- Job: support a removable hatch on a drone's back, flush with the skin, and take its two screws.
- Datum: x aft from the nose tip, z up from the thrust line, y from the centreline.
- Fuselage skin: 1.2 mm thick, double-curved. Outside it is 114 mm wide with its top at z 68 at x 645, and 94 mm wide with its top at z 55 at x 750.
- Opening: x 622 to 760; its side edges fall from z 34 to z 24.
- Hatch: same outer curve as the skin. Its screw pads rest at x 631, z 56 and x 751, z 42, both on the centreline. The screws are M3 and reach 5 mm past the pads.
- Keep clear: a frame's face at x 764, and a satellite receiver at x 691 to 741, z 33 to 47.
- Load: about 8 N of air suction; frequent opening.
- Needed: 150 a year.

The rim has to follow a double-curved skin from inside and still offer two firm screw points in mid-air. Printed in nylon powder it is one piece, with no tool to pay for at 150 a year.

The wall is 1.65 mm thick and stands 0.15 mm off the skin for glue. Along the sides it reaches 7 mm below the opening's edge to bond, and 3 mm above it to carry the hatch. The front and rear hoops carry it on a 4 mm ledge, and bond to the skin over 6 mm in front and 3 mm behind, where the frame is close.

Under each pad a bridge 10 mm wide and 3 mm thick crosses the fuselage, so the screw pulls the pad on to the bridge and does not bend the hatch. The bridge's ends hardly touch the rim, so 2 mm webs take its load down to the side strips. A 9 mm boss leaves 2.5 mm of nylon round the 4 mm hole for a threaded insert.

The model, in build123d:

```python
"""Rear hatch rim."""

import math
from functools import cache
from build123d import *

BOND = 0.15
HULL = [
    (30, 24, -24, 24, 2, 2, 0), (45, 31, -31, 31, 2, 2, 1), (65, 38, -38, 42, 2.1, 2.1, 3), (100, 48, -47, 58, 2.3, 2.2, 4),
    (140, 56, -54, 70, 2.5, 2.3, 4), (185, 62, -59, 78, 2.7, 2.3, 4), (240, 67, -63, 83, 2.9, 2.3, 4), (305, 70, -66, 86, 3, 2.3, 4),
    (375, 71, -69, 87, 3, 2.3, 4), (455, 70, -70, 85, 3, 2.3, 4), (545, 66, -69, 79, 3, 2.3, 4), (645, 57, -65, 68, 2.8, 2.3, 4),
    (750, 47, -59, 55, 2.6, 2.2, 4), (860, 38, -53, 41, 2.4, 2.2, 4), (970, 31, -47, 30, 2.3, 2.2, 4), (1080, 27, -42, 27, 2.3, 2.3, 4),
    (1190, 25, -38, 28, 2.3, 2.5, 4), (1296, 23, -35, 28, 2.3, 2.6, 4),
]
SHELL = 1.2
LINER, LINER_IN = SHELL + BOND, 3
REAR_HATCH = ((622, 34), (760, 24))
REAR_HATCH_SCREWS = ((631, 56), (751, 42))  # x, height of the seat


def block(x0, x1, y0, y1, z0, z1):
    return Solid.make_box(x1 - x0, y1 - y0, z1 - z0, Plane((x0, y0, z0)))


def slab(x0, x1, z0=-300, z1=300):
    return block(x0, x1, -300, 300, z0, z1)


def rod(d, a, b):
    run = Vector(b) - Vector(a)
    return Solid.make_cylinder(d / 2, run.length, Plane(a, z_dir=run))


def rod_z(d, z0, z1, x=0, y=0):
    return rod(d, (x, y, z0), (x, y, z1))


def curve(points, tangents=None):
    return Edge.make_spline([Vector(p) for p in points], tangents, parameters=list(range(len(points))), scale=not tangents)


def oval_side(row, side=1):
    """Half a rounded section, from keel to spine."""
    x, half, z0, z1, below, above, draft = row
    mid, lean, steps, points = (z0 + z1) / 2, math.tan(math.radians(draft)), 16, []
    for k in range(steps + 1):
        c, s = math.sin(k * math.pi / steps), -math.cos(k * math.pi / steps)
        n = above if s > 0 else below
        r = (abs(c) ** n + abs(s) ** n) ** (-1 / n)
        points.append((x, side * half * r * c, mid + ((z1 - z0) / 2 - lean * half * r * c) * r * s))
    pace = half * math.pi / steps
    return curve(points, [Vector(0, side, lean) * pace, Vector(0, -side, lean) * pace])


def inset_rows(rows, inset):
    out = []
    for k, row in enumerate(rows):
        a, b = rows[max(k - 1, 0)], rows[min(k + 1, len(rows) - 1)]
        wall = [inset * math.hypot(1, (b[i] - a[i]) / (b[0] - a[0])) for i in (1, 2, 3)]
        out.append((row[0], row[1] - wall[0], row[2] + wall[1], row[3] - wall[2], *row[4:]))
    return out


def oval_body(rows):
    return Solid.make_loft([Wire([oval_side(row, 1), oval_side(row, -1)]) for row in rows])


@cache
def hull(inset=0):
    return oval_body(inset_rows(HULL, inset))


def sill(line, x):
    (x0, z0), (x1, z1) = line
    return z0 + (z1 - z0) * (x - x0) / (x1 - x0)


def along_sill(line, x0, x1, low, high):
    points = [(x0, sill(line, x0) + low), (x1, sill(line, x1) + low), (x1, sill(line, x1) + high), (x0, sill(line, x0) + high)]
    return Solid.extrude(Plane.XZ.offset(-120) * Face(Wire.make_polygon(points)), (0, -240, 0))


line = REAR_HATCH
seats = REAR_HATCH_SCREWS
insert_d = 4
reach = (REAR_HATCH[0][0] - 6, REAR_HATCH[1][0] + 3)

(x0, _), (x1, _) = line
with BuildPart() as rim:
    add(hull(LINER) & along_sill(line, *reach, -7, 90))
    add(hull(LINER_IN), mode=Mode.SUBTRACT)
    add(along_sill(line, x0 + 4, x1 + (5 if reach[1] < x1 else -4), 3, 100), mode=Mode.SUBTRACT)
    add(slab(0, 110, 0, 26), mode=Mode.SUBTRACT)  # cuts nothing here: this rim starts at x 616
    for x, z in seats:
        add(hull(LINER + 0.5) & slab(x - 5, x + 5, z - 3, z))
        add(hull(LINER + 0.7) & slab(x - 1, x + 1, sill(line, x), z - 1) - hull(LINER + 6))
        add(rod_z(9, z - 8, z - 1, x))
        add(rod_z(insert_d, z - 9, z + 1, x), mode=Mode.SUBTRACT)

result = rim.part
```
